Close the right-hand side of a pedestal so that fingers and weld spatter stay away from the gearbox and motor inside.

Measured up from the base plate's top and across from the front wall's outer face:

- The two walls are 12 mm thick and their outer faces are 186 mm apart.
- Each wall edge has M4 threads at its middle, at heights of 25 and 105 mm.
- The wall edges are flat up to 124 mm, where their rounded corners begin.
- The deck between the walls has its underside at 120 mm, and its edge is flush with the wall edges.
- The base plate runs on outward below most of the opening.
- The cover carries no load beyond a hand leaning on it, and comes off for service.

Yearly need: 300.

A flat cover is enough here, since the wall edges already lie in one plane. I cut it by laser from 1.5 mm DC01 steel, which takes spatter better than plastic, and powder coat it. There is no bend and no tool.

It is 186 mm wide, flush with both walls. It ends at 124 mm, where the walls begin to curve away, and so overlaps the edge of the deck by 4 mm and leaves no slit there. The lower edge starts 0.5 mm above the base plate, so the sheet rests on its screws and never jams on the plate.

Four 4.5 mm holes, 174 × 80 mm apart, give the M4 screws 0.25 mm of play all round for the walls' tolerances. The corners are rounded to 2 mm and the edges tumbled before coating, because the cover is handled.

The part in FreeCAD (millimetres):

```python
"""Right guard. x runs across from a line 60 mm behind the front wall's outer face, y up from the base plate's top, z outward from the wall edges."""

import FreeCAD as App
import Part
from FreeCAD import Vector

CLEAR = {3: 3.4, 4: 4.5, 5: 5.5, 6: 6.6, 8: 9, 10: 11}
CASE_FRONT = -48
CASE_BACK = 114
CHEEK_T = 12
CHEEK_YS = (CASE_FRONT - CHEEK_T / 2, CASE_BACK + CHEEK_T / 2)
GUARD_T, GUARD_H, GUARD_SCREW_ZS = 1.5, 124, (25, 105)  # heights count from the base plate


def box(x0, y0, x1, y1, height):
    return Part.makeBox(x1 - x0, y1 - y0, height, Vector(x0, y0, 0))


guard = box(CASE_FRONT - CHEEK_T, 0.5, CASE_BACK + CHEEK_T, GUARD_H, GUARD_T)
corners = [e for e in guard.Edges if e.BoundBox.ZLength > GUARD_T / 2]
guard = guard.makeFillet(2, corners)
holes = [
    Part.makeCylinder(CLEAR[4] / 2, GUARD_T + 2, Vector(y, z, -1))
    for y in CHEEK_YS
    for z in GUARD_SCREW_ZS
]
guard = guard.cut(holes)

result = guard
Part.show(result)
```
